One nut clamps a whole transformer bushing to its cover and is tightened from outside to 150 N m, greased, for a pull of 20 kN. It runs on a copper stem threaded M42 x 3 and bears on a brass cap, 70 mm across with a 42.2 mm bore. With the cap's top face as datum, a terminal on the same stem can come as low as 39 mm above it. Fitters use a standard 65 mm spanner. It stands outdoors, gets retightened after the gaskets settle, and must still come off years later. We need 6,000 a year.

Brass C360 neither rusts outdoors nor seizes to the copper thread, which matters for a nut that has to come off after years. It is sawn from 65 mm hexagon bar, which gives the spanner flats directly, and then turned.

At 34 mm high it leaves 5 mm below the terminal at its closest. The bearing face is 64 mm across, inside the cap's 70 mm, and carries about 11 MPa at 20 kN. Face and thread are cut in one chucking, so the nut presses squarely on the cap and doesn't tilt the seal below it. The thread's mouths are chamfered by 0.5 mm, and the hexagon's corners are turned off to 71 mm with a bevel at both ends.

CAD program (OpenSCAD, mm):

```openscad
// Nut.

$fn = 192;

STEM_D = 42;
EDGE = 0.5;

// ISO 4032 M42, its corners turned off
NUT_AF = 65;
NUT_H = 34;
NUT_D = 71;
NUT_FACE_D = 64;
NUT_TOP_BEVEL = 2;
NUT_BASE_BEVEL = 1;

eps = 0.01;

// A body of revolution about z, from corners [r, z].
module turned(corners) {
    rotate_extrude()
        polygon(corners);
}

module nut() {
    r = NUT_D / 2;
    face = NUT_FACE_D / 2;
    bore = STEM_D / 2;

    intersection() {
        translate([0, 0, -eps])
            cylinder(r = NUT_AF / 2 / cos(30), h = NUT_H + 2 * eps, $fn = 6);
        turned([
            [bore + EDGE, 0],
            [face, 0],
            [r, NUT_BASE_BEVEL],
            [r, NUT_H - NUT_TOP_BEVEL],
            [face, NUT_H],
            [bore + EDGE, NUT_H],
            [bore, NUT_H - EDGE],
            [bore, EDGE]
        ]);
    }
}

nut();
```
